We need the cover that closes the rear of a slim gripper body and can also carry the whole gripper.

Take the centre of the joint face as datum, with x along the 38 mm side. The body below is 38 x 23 mm with 1 mm corner chamfers. It has M2.5 threads at (±6.3, ±9.2), 5.3 deep, and 2 mm dowels at (3, ±9.5) standing 3 mm up. Slack leads in the body want 3 mm of room above the joint. At x = -19 a rubber cable neck, 9 mm wide, stands 0.15 mm proud and must be pressed flat.

The customer's flat plate bolts to the rear face with two M3 at x = ±12, entering 4 mm, and a central 3 mm dowel entering 3 mm. Nothing may stand above that face. Hung this way, the gripper can take 45 N sideways at its fingertips, 93.5 mm from the joint. Dry indoor use; 1,000 a year.

This cover is also a mount, so its roof must hold threads. I mill it from 6061-T6 and anodise it. The height is 10.5 mm: a 3.5 mm cavity for the leads, then a 7 mm roof. The M3 holes are threaded 5 mm and drilled 5.75, which leaves 1.25 mm under them.

The sideways load puts 45 x 93.5 / (9.2 + 11.5) = 203 N on the two far screws, about 102 N each. That is light for M2.5.

Their heads sit in notches 5.2 mm wide and 3 mm deep, open to the broad faces. The 2.5 mm heads stay below the mounting face, and an end mill can run in from the side.

The cavity has 1.5 mm outer walls and narrows to 10.2 mm between the screws, so they clamp on solid metal. Both dowel holes lie at x = 3, so the cap fits only one way round.

The model, in CadQuery:

```python
"""Rear cap."""

import cadquery as cq

WIDTH, THICK = 38, 23
CORNER = 1  # chamfer on the four upright corner edges
SEAM = 0.2  # edge break where two sections meet
CAP_H = 10.5
PITCH = {1.6: 0.35, 2: 0.4, 2.5: 0.45, 3: 0.5}  # ISO metric coarse
CLEARANCE = {1.6: 1.8, 2: 2.2, 2.5: 2.9}
DOWEL_SLIP = 2.02
DOWEL_HOLE = 4
BODY_SCREW = 2.5
CAP_SCREWS = [(sx * 6.3, sy * 9.2) for sx in (-1, 1) for sy in (-1, 1)]
NOTCH_W = 5.2
NOTCH_H = 3
CAP_DOWELS = [(3, 9.5), (3, -9.5)]
MOUNT_THREAD = 3
LOCATOR_D = 3
WAY_W = 10.2
WALL = 1.5
WAIST_X = 8.8
CAVITY_H, CAVITY_R, WAIST_R = 3.5, 2, 0.6
REAR_HOLES, REAR_THREAD, REAR_LOCATOR_H = [(-12, 0), (12, 0)], 5, 3.5  # M3 and a 3 H7 dowel hole


def section(height):
    """A length of the body's section, with its end edges broken."""
    return (
        cq.Workplane("XY")
        .box(WIDTH, THICK, height, centered=(True, True, False))
        .edges("|Z")
        .chamfer(CORNER)
        .faces("<Z or >Z")
        .edges()
        .chamfer(SEAM)
    )


def cavity():
    """The cavity, waisted between the cap screws."""
    x, y = WIDTH / 2 - WALL, THICK / 2 - WALL
    spacing = x + WAIST_X
    rooms = (
        cq.Workplane("XY")
        .rarray(spacing, 1, 2, 1)
        .rect(x - WAIST_X, 2 * y)
        .extrude(CAVITY_H)
        .edges("|Z")
        .fillet(CAVITY_R)
    )
    waist = cq.Workplane("XY").rect(spacing, WAY_W).extrude(CAVITY_H)
    wx, wy = WAIST_X + 0.1, WAY_W / 2 + 0.1
    return (
        rooms.union(waist)
        .edges("|Z")
        .edges(cq.selectors.BoxSelector((-wx, -wy, -1), (wx, wy, CAVITY_H + 1)))
        .fillet(WAIST_R)
    )


def drilled_depth(d, depth):
    return depth + 1.5 * PITCH[d]


# round-ended notches, running out through the long sides
notches = [(x, y + (NOTCH_W / 2 if y > 0 else -NOTCH_W / 2)) for x, y in CAP_SCREWS]

result = (
    section(CAP_H)
    .cut(cavity())
    # dowel holes in the mating face
    .copyWorkplane(cq.Workplane("XY"))
    .pushPoints(CAP_DOWELS)
    .circle(DOWEL_SLIP / 2)
    .cutBlind(DOWEL_HOLE)
    # rear face
    .copyWorkplane(cq.Workplane("XY", origin=(0, 0, CAP_H)))
    .pushPoints(notches)
    .slot2D(2 * NOTCH_W, NOTCH_W, 90)
    .cutBlind(-NOTCH_H)
    .pushPoints(CAP_SCREWS)
    .hole(CLEARANCE[BODY_SCREW])
    .pushPoints([(0, 0)])
    .hole(LOCATOR_D, REAR_LOCATOR_H)
    # blind threads, with the core hole that runs on under them
    .pushPoints(REAR_HOLES)
    .hole(MOUNT_THREAD, REAR_THREAD)
    .pushPoints(REAR_HOLES)
    .hole(MOUNT_THREAD - PITCH[MOUNT_THREAD], drilled_depth(MOUNT_THREAD, REAR_THREAD))
)
```
